Background: a robot's elbow is moved by a crank, and a toothed belt turns the crank through this wheel. It swings less than one turn.

Datum: the wheel's axis and middle plane.
- Belt: HTD 8M, 36 mm wide; 90 teeth are needed for the ratio.
- Two ball bearings 25 × 47 × 12 run on a fixed axle, at 14 to 26 mm each side of the middle.
- The crank's two 8 mm side plates lie against the wheel at ±24 mm. They centre on the projecting bearing rings and keep them in.
- A sheet guard surrounds the wheel: inner faces at ±21 mm, open within a 49 mm radius, and a band at 122 mm radius.
- When the motor's brake slips, the wheel passes 630 N m to the crank.
- Low inertia is welcome.
- 150 wheels a year.

Ninety teeth of 8 mm pitch give a 229 mm pitch diameter. At 630 N m the belt pulls 630/0.1146 = 5.5 kN. A catalogue wheel of this size would still need its hub remade for the crank, so the whole wheel is milled from 6061, teeth included, and hard-anodised against wear.

The rim is 38 mm wide, 1 mm more than the belt on each side and 2 mm clear of the guard. Between rim and hub an 8 mm web is enough; six Ø50 holes lighten it.

The hub is Ø90 and 48 mm long, so it passes through the guard's opening to meet the crank plates. One bore runs straight through for both bearings, which keeps them in line without shoulders. The plates do the holding.

Each hub face has six M6 threads on a Ø70 circle, midway between bore and rim of the hub.

The part in build123d (millimetres):

```python
"""Lift wheel."""

import math
from collections import namedtuple
from build123d import *

def polar(radius, angle, centre=(0, 0)):
    return centre[0] + radius * math.cos(math.radians(angle)), centre[1] + radius * math.sin(math.radians(angle))


def heading(a, b):
    return math.degrees(math.atan2(b[1] - a[1], b[0] - a[0]))


def turned(point, angle, centre=(0, 0)):
    return polar(math.hypot(*point), heading((0, 0), point) + angle, centre)


def meet(a, from_a, b, from_b):
    """The point that lies from_a away from a and from_b away from b, left of the line from a to b."""
    span = math.dist(a, b)
    return polar(from_a, heading(a, b) + math.degrees(math.acos((from_a**2 + span**2 - from_b**2) / (2 * from_a * span))), a)


def circle_of(diameter, count, start=0, centre=(0, 0)):
    return [polar(diameter / 2, start + k * 360 / count, centre) for k in range(count)]


LEAD = 0.5  # lead-in chamfer
PITCH = {3: 0.5, 4: 0.7, 5: 0.8, 6: 1, 8: 1.25, 10: 1.5, 12: 1.75, 16: 2}
TAP_DRILL = {3: 2.5, 4: 3.3, 5: 4.2, 6: 5, 8: 6.8, 10: 8.5, 12: 10.2, 16: 14}
B6005 = (25, 47, 12)
Belt = namedtuple("Belt", "pitch land back width depth root tip height tooth fillet")
HTD8 = Belt(8, 0.7, 1.6, 36, 3.6, 2.65, 1, 3.4, 2.58, 0.75)
LIFT_TEETH = 90
LIFT_HUB_HALF = 24
LIFT_HUB_R = 45
LIFT_RIM_HALF = 19
LIFT_SCREWS = circle_of(70, 6, 30)


def pitch_radius(belt, teeth):
    return belt.pitch * teeth / (2 * math.pi)


def mouths(points, z, up=1):
    """Places on a level face, with z pointing out of it: for holes, and for the screws in them."""
    return [Pos(x, y, z) * Rot(0 if up > 0 else 180, 0, 0) for x, y in points]


def spun(profile):
    return Solid.revolve(Face(Wire.make_polygon([(r, 0, z) for r, z in profile])), 360, Axis.Z)


def holes(places, steps, lead=0.0):
    """Cuts holes of steps (diameter, depth) into the piece that is being built."""
    profile, top = [(0, 0), (steps[0][0] / 2 + lead, 0)], lead
    for diameter, depth in steps:
        profile += [(diameter / 2, -top)] * bool(top) + [(diameter / 2, -depth)]
        top = depth
    with Locations(*places):
        add(spun(profile + [(0, -top)]), mode=Mode.SUBTRACT)


def tapped(places, m, depth, through=False):
    holes(places, [(m, depth)] + [(TAP_DRILL[m], depth + 3 * PITCH[m])] * (not through))


def seat_size(bearing):
    """The bore that a ball bearing's outer ring is pressed into."""
    return bearing[1] - (0.02 if bearing[1] < 40 else 0.03)


def slab(face, low, high, mode=Mode.ADD, plane=Plane.XY):
    extrude(plane.offset(low) * face, amount=high - low, dir=plane.z_dir, mode=mode)


def disc(diameter, centre=(0, 0)):
    return Face(Wire.make_circle(diameter / 2)).translate((*centre, 0))


def pulley_radius(belt, teeth):
    return pitch_radius(belt, teeth) - belt.land


def groove(belt, teeth):
    """The centres of a groove's root radius, on +x, and of the tip radius to its left."""
    radius = pulley_radius(belt, teeth)
    root = (radius - belt.depth + belt.root, 0)
    return root, meet((0, 0), radius - belt.tip, root, belt.root + belt.tip)


def arcs_through(points):
    """A loop of arcs, from their starts and middles in turn."""
    return Wire([Edge.make_three_point_arc(*(points + points[:1])[k:k + 3]) for k in range(0, len(points), 2)])


def toothed(belt, teeth):
    """The section of a pulley, with a groove on +x."""
    radius, (root, tip) = pulley_radius(belt, teeth), groove(belt, teeth)
    half, inward = heading((0, 0), tip), heading(tip, root)
    flank = [polar(belt.tip, angle, tip) for angle in (inward, (inward + half) / 2, half)]
    tooth = [*((x, -y) for x, y in flank[::-1]), (radius - belt.depth, 0), *flank, polar(radius, 180 / teeth)]
    return Face(arcs_through([turned(point, k * 360 / teeth) for k in range(teeth) for point in tooth]))


section = toothed

with BuildPart() as wheel:
    slab(section(HTD8, LIFT_TEETH), -LIFT_RIM_HALF, LIFT_RIM_HALF)
    for side in (-1, 1):
        slab(disc(208), *sorted((side * 4, side * LIFT_RIM_HALF)), Mode.SUBTRACT)
    slab(disc(2 * LIFT_HUB_R), -LIFT_HUB_HALF, LIFT_HUB_HALF)
    holes(mouths(circle_of(148, 6), 4), [(50, 8)])
    for side in (-1, 1):
        holes(mouths([(0, 0)], side * LIFT_HUB_HALF, side), [(seat_size(B6005), 2 * LIFT_HUB_HALF)], LEAD)  # the crank's plates keep the bearings in
        tapped(mouths(LIFT_SCREWS, side * LIFT_HUB_HALF, side), 6, 14)

result = wheel.part
```
